The hub joins a track sprocket to its drive shaft on a small tracked carrier. From the outer face of the shaft bearing's inner ring, which is 33.7 mm across and against which the hub is clamped, the sprocket's inner face lies 49 mm out, and the sprocket has a centring pocket 50 mm wide and 8 mm deep and six M8 screws on a 76 mm circle; the 25 mm shaft ends 44 mm out and carries an 8 x 7 x 40 mm key that stands 3 mm proud, and an M10 end bolt with a 6.4 mm head and a 28 x 4 mm washer. Torque peaks at 175 N m and reaches 280 N m when the brake holds, the track pulls with 2.8 kN, guide horns sweep past at a radius of 89 mm, and 400 hubs are needed a year.

The key settles the material. At 280 N m it presses with 280 / 0.0125 = 22.4 kN on 32 x 3 mm of straight flank, or 233 MPa. That is too near the limit for mild steel, so I take C45, turned from bar, with the keyway broached right through.

The barrel is 45 mm across, which leaves 6.7 mm of steel over the keyway. It widens into a flange of 100 x 12 mm, tapped for the six screws; each takes 280 / 0.038 / 6 = 1.2 kN across. The flange stays 39 mm inside the horns' path.

A 49.9 mm pilot stands 5 mm proud and centres the sprocket, so the screws needn't. Inside it, a recess of 34 x 9 mm takes the washer, whose seat lies 1 mm beyond the shaft's end. The bolt therefore clamps the hub on the bearing's ring and not the washer on the shaft. Its head stands 1.4 mm out of the hub and still clears the pocket's floor by 1.6 mm.

CAD program (FreeCAD, mm):

```python
"""Sprocket hub."""

import FreeCAD as App
import Part
from FreeCAD import Vector

LEAD_IN = 0.8
SPROCKET_PCD = 76
SPROCKET_SCREWS = 6
SPROCKET_THREAD = 8
PILOT_D = 50
PILOT_L = 5
HUB_PILOT_D = PILOT_D - 0.1
HUB_D, HUB_FLANGE_D, HUB_FLANGE_T, HUB_L, HUB_RECESS_D, HUB_RECESS = 45, 100, 12, 54, 34, 9
SHAFT_BORE = 25  # keyed shaft from the reducer to the hub
KEY_W = 8
KEYWAY_TO = 15.8

flange = HUB_L - PILOT_L - HUB_FLANGE_T
hub = Part.makeCylinder(HUB_D / 2, flange).multiFuse([
    Part.makeCylinder(HUB_FLANGE_D / 2, HUB_FLANGE_T, Vector(0, 0, flange)),
    Part.makeCylinder(HUB_PILOT_D / 2, HUB_FLANGE_T + PILOT_L, Vector(0, 0, flange)),
]).removeSplitter()
hub = hub.cut(Part.makeCylinder(SHAFT_BORE / 2, HUB_L + 2, Vector(0, 0, -1)))
hub = hub.cut(Part.makeCylinder(HUB_RECESS_D / 2, HUB_RECESS + 1, Vector(0, 0, HUB_L - HUB_RECESS)))

rims = [e for e in hub.Edges if isinstance(e.Curve, Part.Circle)]
hub = hub.makeChamfer(LEAD_IN, [
    e for e in rims
    if abs(e.Curve.Center.z) < 1e-4
    or abs(e.Curve.Center.z - HUB_L) < 1e-4
    or abs(e.Curve.Radius - HUB_FLANGE_D / 2) < 1e-4
])

hub = hub.cut(Part.makeBox(KEYWAY_TO, KEY_W, HUB_L + 2, Vector(0, -KEY_W / 2, -1)))
screw = Part.makeCylinder(SPROCKET_THREAD / 2, HUB_L, Vector(SPROCKET_PCD / 2, 0, 0))
for i in range(SPROCKET_SCREWS):
    hub = hub.cut(screw.rotated(Vector(0, 0, 0), Vector(0, 0, 1), i * 360 / SPROCKET_SCREWS))

result = hub
Part.show(result)
```
